Between the hump of a patrol robot and a ring of six small cameras sits a round neck, which carries the ring and ties both to a fixed 50 mm square mast tube on the same axis. Taking the hump's top as z = 0, there is a 98 mm cable hole in it with four 4.2 mm thread-forming screws on a 112 mm circle, and the ring's underside lies at z = 71 with four such screws, driven from above, on a 154 mm circle, both sets at 45°. The tube has M4 threads at z = 42 in its left, right and rear faces, while a thick lead runs down in front of it; indoor use, ten a year, no moulds.

The neck is a hollow drum with bosses and spokes inside, which one PETG print can hold without joints. It stands upright on its foot to print, with supports under the spokes and bosses, whose flat undersides begin in mid-air at z = 34 and z = 25; they come out through the open top.

Outside it is 174 mm across with a 3 mm wall, and tapers over the lowest 24 mm to a foot 134 mm wide. The foot is a 3 mm ring with a 98 mm opening, the same as the hump's, so cables pass straight up. Its screws are driven from above before the camera ring goes on.

Four 16 mm bosses take the ring's screws in 3.4 mm pilot holes 16 mm deep, and merge into the wall, which stiffens them. Three 16 mm square spokes reach in to the tube. Each has a 10 mm tunnel from outside for the screw and its key, and leaves 4 mm of plastic under the head. The front has no spoke, so the lead has its space.

The spokes end 25.4 mm from the axis, 0.4 mm clear of the tube's faces. If the left and right ones ended exactly 50 mm apart, the 50 mm tube would have no play, and the neck could jam on its way down over it. The screws then draw the small gaps shut.

The part in CadQuery (millimetres):

```python
"""Neck. The hump's top, z = 0 in the brief, lies at z = 1208 here; the front is -y, and the left is +x."""

import cadquery as cq

WALL = 3  # printed shells
CLEAR = {2.5: 2.9, 3: 3.4, 4: 4.5, 5: 5.5, 6: 6.6, 8: 9, 12: 13}
PILOT = 3.4  # for 4.2 thread-forming screws
HUMP_TOP = 1208
NECK_D, NECK_SCREW_Z, NECK_FOOT_PCD, NECK_TOP_PCD = 174, 1250, 112, 154
RING_Z = 1279
TUBE = 50
SPOKE_PLAY = 0.4  # from each spoke to the tube, until the screw draws it shut

NECK_WAYS = (0, 90, 180)  # degrees about z, from +x

r = NECK_D / 2
neck = (
    cq.Workplane("XZ")
    .polyline([(49, HUMP_TOP), (r - 20, HUMP_TOP), (r, HUMP_TOP + 24), (r, RING_Z), (r - WALL, RING_Z), (r - WALL, HUMP_TOP + 25), (r - 21.5, HUMP_TOP + WALL), (49, HUMP_TOP + WALL)])
    .close()
    .revolve(360, (0, 0, 0), (0, 1, 0))
)

top_screws = cq.Workplane("XY", origin=(0, 0, RING_Z)).polarArray(NECK_TOP_PCD / 2, 45, 360, 4)
neck = neck.union(top_screws.circle(16 / 2).extrude(-46))
neck = neck.cut(top_screws.circle(PILOT / 2).extrude(-16))

# spokes to the mast's tube
spoke_end = cq.Workplane("YZ", origin=(TUBE / 2 + SPOKE_PLAY, 0, NECK_SCREW_Z))
spoke = spoke_end.rect(16, 16).extrude(r - TUBE / 2 - SPOKE_PLAY - 1.5)
spoke_bore = (
    spoke_end.circle(CLEAR[4] / 2).extrude(10)
    .union(spoke_end.workplane(offset=4).circle(10 / 2).extrude(r, combine=False))
)
for way in NECK_WAYS:
    neck = neck.union(spoke.rotate((0, 0, 0), (0, 0, 1), way))
    neck = neck.cut(spoke_bore.rotate((0, 0, 0), (0, 0, 1), way))

foot_holes = (
    cq.Workplane("XY", origin=(0, 0, HUMP_TOP))
    .polarArray(NECK_FOOT_PCD / 2, 45, 360, 4)
    .circle(4.8 / 2)
    .extrude(4, both=True)
)
neck = neck.cut(foot_holes)

result = neck
```
